Four lead-acid blocks stand two by two in a steel tray on a vehicle. They must not shift or rub. Nine pieces of packing per vehicle fill the play, 180 a year, all cut alike.

- Each block is 522 × 240 mm and 218 mm high, and may vary by 2 mm.
- The tray is 1,064 × 500 mm inside, and its long walls stand 170 mm above the floor. The strips on the walls are glued to them. Along either direction there are three gaps: wall, middle, wall.
- Bolt heads stand 4.4 mm into the tray from its long walls, with their tops 83 mm above the floor. No block may touch them.
- Two blocks in line weigh 130 kg. When the vehicle meets a buffer they push with about 260 N.
- Acid mist and damp are to be expected.

Two blocks leave 20 mm of play in either direction: 1,064 − 1,044 along the tray and 500 − 480 across it. Three strips of 6 mm take up 18 of that, and the last 2 mm allow for blocks at the large end of their tolerance. The strips in the middle gaps must be picked thinner or thicker to suit each set: between strips of 6 mm, blocks of nominal size would still be 2 mm loose, so they need 8 mm there.

The same 6 mm keeps the blocks 1.6 mm clear of the bolt heads. At 35 mm high, a strip fits on the wall above those heads, where 87 mm are free below the wall's upper edge. Its 440 mm length suits both the 522 mm side of a block and the 500 mm width of the tray, so one shape does for all nine.

The push is small: both rows together put 520 N on an end strip, and on 440 × 35 mm that is 0.03 MPa. EPDM stands up to acid and damp. The strips are laser cut from sheet, with 3 mm corners.

The part in build123d (millimetres):

```python
"""Battery packing. The three between the blocks are picked to suit them."""

from build123d import *

BLOCK_GAP = 6
PACKING = (440, 35, BLOCK_GAP)


def outline(corners):
    """A polygon. A third number rounds that corner, or chamfers it if it is negative."""
    with BuildSketch() as sketch:
        Polygon(*[corner[:2] for corner in corners], align=None)
        for x, y, size in (corner for corner in corners if len(corner) == 3):
            vertex = sketch.vertices().sort_by_distance((x, y, 0))[0]
            fillet(vertex, size) if size > 0 else chamfer(vertex, -size)
    return sketch.sketch


def oblong(width, height, *corner):
    return [(sx * width / 2, sy * height / 2, *corner) for sx, sy in ((1, 1), (-1, 1), (-1, -1), (1, -1))]


corners = oblong(*PACKING[:2], 3)
thickness = PACKING[2]
holes = ()

with BuildPart() as part:
    extrude(outline(corners), thickness / 2, both=True)
    for x, y, d in holes:
        with Locations((x, y)):
            Hole(d / 2)

result = part.part
```
